Half of a small gearmotor's housing, the half away from the wheel. 10,000 a year. Datum: the output shaft's axis where it crosses the joint plane; x towards the motor, y across, depth away from the joint; mm.

- Outside, a clamp fits a depth of 9.4 and a height of 22.4.
- Output shaft: 5.4 diameter, turning at 200 rpm, with up to about 5 N on this bearing when the wheel is held.
- A fixed steel pin, 2 diameter, at x = 11.25, ends at depth 8.4. It must stay put with the other half off.
- Gears: one of radius 9.45 on the shaft, face at depth 1.3; one of radius 6.95 on the pin, back at depth 4.0, pushed this way by its mesh.
- Motor: 20 diameter, flats 15 apart facing the depth, front at x = 25.8, nose 6 x 1.6. The pinion on its shaft, up to 5.2 diameter, reaches x = 15.8.
- Mounting holes: 3 diameter, at x = 20.6, y = ±8.75; and 2.8 diameter, in a tab on the end, at x = -13.7, y = 0.
- The other half brings two 2 x 14 screws at x = 23, y = ±5, and must line up with this one. A strap round the motor's end hooks on.
- Keep dust out and grease in.

Bearings, pin, motor seat and screw holes all have to agree in position, so one ABS moulding forms them together, parted at the joint plane.

The walls round the gears are 1.3 mm, which leaves 0.45 mm round the larger gear; round the motor they are 1.1 mm. The shaft runs in a 5.55 mm bore. Only the outer 2.5 mm bears; further in the bore flares, so the bearing lies as far from the wheel as it can.

The pin's hole is 0.03 mm tight over some 4 mm, with a cone to start it. Its boss ends at depth 4.05, just 0.05 mm behind the crown gear, and takes that gear's thrust. The shaft's boss leaves the large gear 0.15 mm.

The motor lies in a cradle 0.1 mm over its size, and its nose has a seat of its own. Four tapered pegs, 1.2 mm thick, line up the other half. The screws cut their thread in 1.55 mm pilots. A lug on the neck takes the strap.

The model, in FreeCAD:

```python
"""Gearbox base."""

import math

import FreeCAD as App
import Part
from FreeCAD import Vector

DRAFT = 0.6
LEAD_IN = 0.3
CASE_HALF_H, CASE_HALF_W, CASE_END, CASE_WALL, CASE_R = 11.2, 9.4, 25.8, 1.3, 4
CASE_FLOOR = CASE_HALF_W - CASE_WALL
NECK_END, NECK_HALF_W = 37, 8.7
TAB_L, TAB_W, TAB_HOLE_D = 5, 5, 2.8
CROSS_HOLE, CROSS_HOLE_D, CROSS_BOSS_D = (20.6, 8.75), 3, 5.2  # TT gearmotor mounting holes, 17.5 apart
CASE_SCREW = (23, 5)
SCREW_BOSS_D = 5
CASE_PILOT_D = 1.55
PEGS, PEG_D, PEG_L, PEG_BOSS_D = [(-8.2, 8.2), (7.3, 9.3)], 1.2, 1.8, 3.3
LUG_X, LUG_L, LUG_W, LUG_H = 30.5, 2.5, 4, 0.8
SHAFT_D = 5.4
SHAFT_L = 37
SHAFT_BOSS_D = 8
BEARING_L = 2.5
GEAR_PIN_D = 2
GEAR_PIN_Z = -8.4
PIN_BOSS_D = 4.4
END_PLAY = 0.15
THRUST_PLAY = 0.05
LIGHT_PRESS = 0.03
SHAFT_PLAY = 0.15
MODULE = 0.5
STEP_TEETH = 15
WHEEL_TEETH = 30
CENTRES = MODULE * (STEP_TEETH + WHEEL_TEETH) / 2
CROWN_Z = -4
LARGE_Z = -1.3
MOTOR_D = 20
MOTOR_FLATS = 15
NOSE_D = 6

X, Y, Z = Vector(1, 0, 0), Vector(0, 1, 0), Vector(0, 0, 1)


def both(x, y):
    return [(x, y), (x, -y)]


def lean(height):
    return height * math.tan(math.radians(DRAFT))


def case_outline(inset, z):
    left, right = inset - CASE_HALF_H, CASE_END - inset
    side, r = CASE_HALF_H - inset, CASE_R - inset
    return Part.Wire([
        Part.makeLine(Vector(left, side - r, z), Vector(left, r - side, z)),
        Part.makeCircle(r, Vector(left + r, r - side, z), Z, 180, 270),
        Part.makeLine(Vector(left + r, -side, z), Vector(right, -side, z)),
        Part.makeLine(Vector(right, -side, z), Vector(right, side, z)),
        Part.makeLine(Vector(right, side, z), Vector(left + r, side, z)),
        Part.makeCircle(r, Vector(left + r, side - r, z), Z, 90, 180),
    ])


def case_block(inset, height):
    """The case outline raised from the joint face, with draft."""
    return Part.makeLoft([case_outline(inset, 0), case_outline(inset + lean(height), height)], True, True)


def neck(d, across, start, end):
    """The upper half of a length of the motor's section, with draft on both its ends."""
    h = across / 2
    side = [(start, 0), (end, 0), (end - lean(h), h), (start + lean(h), h), (start, 0)]
    length = Part.Face(Part.makePolygon([Vector(x, -d, z) for x, z in side])).extrude(Vector(0, 2 * d, 0))
    return length.common(Part.makeCylinder(d / 2, end - start + 2, Vector(start - 1, 0, 0), X))


def case_room():
    """The gear room and the motor's cradle."""
    return [
        case_block(CASE_WALL, CASE_FLOOR),
        neck(MOTOR_D + 0.1, MOTOR_FLATS + 0.1, CASE_END - lean(MOTOR_FLATS / 2), NECK_END + 1),
    ]


def case_half(shaft_boss_z, pin_boss_z):
    """The shell with its bosses, tab and lug: the joint face is z = 0, the shell rises along +z."""
    half = case_block(0, CASE_HALF_W)
    half = half.makeFillet(0.5, [e for e in half.Edges if e.CenterOfMass.z > CASE_HALF_W - 0.01])

    tab = Part.makeBox(2 * TAB_L, TAB_W, CASE_WALL, Vector(-CASE_HALF_H - TAB_L, -TAB_W / 2, 0))
    tab = tab.makeFillet(1, [e for e in tab.Edges if e.BoundBox.XMax < -CASE_HALF_H and e.BoundBox.YLength < 0.01])
    tab = tab.cut(Part.makeCylinder(TAB_HOLE_D / 2, CASE_WALL, Vector(-CASE_HALF_H - TAB_L / 2, 0, 0)))

    lug = [(LUG_X, NECK_HALF_W), (LUG_X + LUG_L, NECK_HALF_W), (LUG_X + 0.6, NECK_HALF_W + LUG_H), (LUG_X, NECK_HALF_W + LUG_H), (LUG_X, NECK_HALF_W)]
    lug = Part.Face(Part.makePolygon([Vector(x, -LUG_W / 2, z) for x, z in lug])).extrude(Vector(0, LUG_W, 0))

    half = half.fuse([neck(2 * CASE_HALF_H - 0.1, 2 * NECK_HALF_W, CASE_END - 1, NECK_END), tab, lug]).removeSplitter()
    half = half.cut(case_room())

    bosses = [(both(CROSS_HOLE[0], CASE_HALF_H - 0.3 - CROSS_BOSS_D / 2), CROSS_BOSS_D, 0), (both(*CASE_SCREW), SCREW_BOSS_D, 0), ([at for peg in PEGS for at in both(*peg)], PEG_BOSS_D, 0),
              ([(0, 0)], SHAFT_BOSS_D, shaft_boss_z), ([(CENTRES, 0)], PIN_BOSS_D, pin_boss_z)]
    added = []
    for places, d, z in bosses:
        for x, y in places:
            at = Vector(x, y, z)
            boss = Part.makeCone(d / 2, d / 2 + lean(CASE_FLOOR - z), CASE_FLOOR - z, at)
            # the seam of the cone faces the side wall, where it is buried
            added.append(boss.rotated(at, Z, math.copysign(90, y)))

    web = [CROSS_HOLE, CASE_SCREW, (CASE_END - 1, CASE_SCREW[1]), (CASE_END - 1, CASE_HALF_H - 1), (CROSS_HOLE[0], CASE_HALF_H - 1), CROSS_HOLE]
    foot = Part.makePolygon([Vector(x, y, 0) for x, y in web])
    top = foot.makeOffset2D(lean(CASE_FLOOR), 2).translated(Vector(0, 0, CASE_FLOOR))
    web = Part.makeLoft([foot, top], True, True)
    added += [web, web.mirror(Vector(0, 0, 0), Y)]
    half = half.fuse(added).removeSplitter()

    holes = [Part.makeCylinder((NOSE_D + END_PLAY) / 2, 2 * SCREW_BOSS_D, Vector(CASE_END - 1 + SCREW_BOSS_D, 0, 0), -X)]
    for x, y in both(*CROSS_HOLE):
        holes.append(Part.makeCone(CROSS_HOLE_D / 2, CROSS_HOLE_D / 2 + lean(CASE_HALF_W), CASE_HALF_W, Vector(x, y, 0)))
    holes.append(Part.makeCylinder((SHAFT_D + SHAFT_PLAY) / 2, SHAFT_L, Vector(0, 0, -SHAFT_L / 2)))
    return half.cut(holes)


def gear_pin_socket(d, start, end):
    at = Vector(CENTRES, 0, start)
    return Part.makeCylinder(d / 2, end - start, at).fuse(Part.makeCone(d / 2 + LEAD_IN, d / 2, LEAD_IN, at))


shaft_boss_z, pin_boss_z, bore = END_PLAY - LARGE_Z, THRUST_PLAY - CROWN_Z, (SHAFT_D + SHAFT_PLAY) / 2
base = case_half(shaft_boss_z, pin_boss_z)
base = base.cut(Part.makeCone(bore + lean(CASE_HALF_W - shaft_boss_z), bore, CASE_HALF_W - BEARING_L - shaft_boss_z, Vector(0, 0, shaft_boss_z)))
base = base.fuse([Part.makeCone(PEG_D / 2 - 0.1, PEG_D / 2, PEG_L, Vector(x, y, -PEG_L)) for peg in PEGS for x, y in both(*peg)])
base = base.cut(gear_pin_socket(GEAR_PIN_D - LIGHT_PRESS, pin_boss_z, -GEAR_PIN_Z))
base = base.cut([Part.makeCone(CASE_PILOT_D / 2 + lean(CASE_HALF_W / 2), CASE_PILOT_D / 2 - lean(CASE_HALF_W / 2), CASE_HALF_W, Vector(x, y, 0)) for x, y in both(*CASE_SCREW)])

result = base.removeSplitter()
Part.show(result)
```
